- This valve lets bubbles out of a photoresist filter bowl. The body joins inlet, outlet and seat, and hangs on its inlet tube.
- Datum: where the stem axis meets the outlet axis, at 90°. "Above" means toward the bonnet; the inlet comes from below, on the stem axis.
- Both lines: 1/8 in tube (3.2 mm) with 2.3 mm bore, 5/16-20 nuts, and ferrules with a 40° nose. The inlet tube ends 12 mm below the datum.
- Stem: plastic, 4.9 mm, with a 90° cone that is 2.3 mm across at 2 mm below the datum when shut. A spring holds it down with 52 N.
- Bonnet: M10 x 1, shoulder 9 mm above the datum, lower end at 3 mm. Under its shoulder lies a 10.5 x 1 O-ring, squeezed 20%.
- Holds 8 bar of resist, PGMEA or ethyl lactate, and sheds no particles.
- Yearly need: 300.

Two tube ends, a seat and a bonnet thread meet in one small piece of 316L, which withstands the solvents. At 300 a year a forging die doesn't pay, so the tube ends are turned on a sawn block, and the bonnet's face and the seat are milled.

The seat is the edge where the 2.3 mm inlet passage enters the flat floor of a 9 mm chamber. Resist at 8 bar lifts the stem with only 0.8 MPa x 4.2 mm² = 3.3 N, against the spring's 52 N. The outlet passage starts 0.85 mm above that floor and ends 1.85 mm below the bonnet, so neither covers it.

A rebate of 12.4 x 0.8 mm takes the bonnet's O-ring. In the 14 mm wide block it leaves 0.8 mm of wall: 0.8 x 12.4 / (2 x 0.8) = 6 MPa, low for 316L. The price of this face seal is that the bonnet's thread lies inside it and can hold resist.

The model, in CadQuery:

```python
"""Valve body."""

from math import radians, tan
import cadquery as cq

FINE, RELIEF = 1, 2  # pitch of the small fine threads, and the relief behind them
SMALL_SOCKET = 3.3
SMALL_THREAD = 7.94
SMALL_PASSAGE = 2.3
SMALL_MOUTH = 5
SMALL_INSERT = 7
SMALL_CONE = (SMALL_MOUTH - SMALL_SOCKET) / 2 / tan(radians(20))  # the front ferrule's seat
VALVE_L = 18
VALVE_W = 14
VALVE_BOSS = 10
VALVE_STUB = 10
BONNET = 10
BONNET_Z = VALVE_L / 2
BONNET_TAP = 7.5
BONNET_SEAL, BONNET_SEAL_H = 12.4, 0.8
SEAT_Z = -2


def turned(profile):
    """Revolve (diameter, z) points about the Z axis."""
    points = [(d / 2, z) for d, z in profile]
    return cq.Workplane("XZ").polyline(points).close().revolve(360, (0, 0), (0, 1))


VALVE_PORTS = [
    cq.Plane(origin=(0, 0, -VALVE_L / 2), xDir=(1, 0, 0), normal=(0, 0, -1)),
    cq.Plane(origin=(VALVE_BOSS, 0, 0), xDir=(0, 1, 0), normal=(1, 0, 0)),
]
PAD_L, PAD_H = 10, 1
VALVE_BACK = VALVE_W / 2 + PAD_H

# cut from bar instead of forged
bar = (
    cq.Workplane("XY")
    .polyline([
        (-VALVE_BACK, 0),
        (-VALVE_BACK, 12),
        (VALVE_BOSS - 5, 12),
        (VALVE_BOSS, 5.5),
        (VALVE_BOSS, 0),
    ])
    .close()
    .revolve(360, (0, 0), (1, 0))
)
block = (
    cq.Workplane("XZ")
    .polyline([
        (VALVE_BOSS, -VALVE_L / 2),
        (VALVE_BOSS, VALVE_L / 2),
        (-VALVE_W / 2, VALVE_L / 2),
        (-VALVE_W / 2, PAD_L / 2),
        (-VALVE_BACK, PAD_L / 2),
        (-VALVE_BACK, -PAD_L / 2),
        (-VALVE_W / 2, -PAD_L / 2),
        (-VALVE_W / 2, -VALVE_L / 2),
    ])
    .close()
    .extrude(VALVE_W / 2, both=True)
)
body = bar.intersect(block)

# 1/8 in compression, 5/16-20
stub = turned([
    (0, 0),
    (SMALL_THREAD - 1.7, 0),
    (SMALL_THREAD - 1.7, RELIEF),
    (SMALL_THREAD, RELIEF),
    (SMALL_THREAD, VALVE_STUB - 0.6),
    (SMALL_THREAD - 1.2, VALVE_STUB),
    (0, VALVE_STUB),
])
bore = turned([
    (0, -VALVE_BOSS),
    (SMALL_PASSAGE, -VALVE_BOSS),
    (SMALL_PASSAGE, VALVE_STUB - SMALL_INSERT),
    (SMALL_SOCKET, VALVE_STUB - SMALL_INSERT),
    (SMALL_SOCKET, VALVE_STUB - SMALL_CONE),
    (SMALL_MOUTH, VALVE_STUB),
    (0, VALVE_STUB),
])
for port in VALVE_PORTS:
    place = cq.Location(port)
    body = body.union(cq.Workplane(obj=stub.val().moved(place)))
    body = body.cut(cq.Workplane(obj=bore.val().moved(place)))

bonnet = turned([
    (0, SEAT_Z),
    (BONNET - FINE, SEAT_Z),
    (BONNET - FINE, BONNET_Z - BONNET_TAP),
    (BONNET, BONNET_Z - BONNET_TAP),
    (BONNET, BONNET_Z - BONNET_SEAL_H),
    (BONNET_SEAL, BONNET_Z - BONNET_SEAL_H),
    (BONNET_SEAL, BONNET_Z),
    (0, BONNET_Z),
])

result = body.cut(bonnet)
```
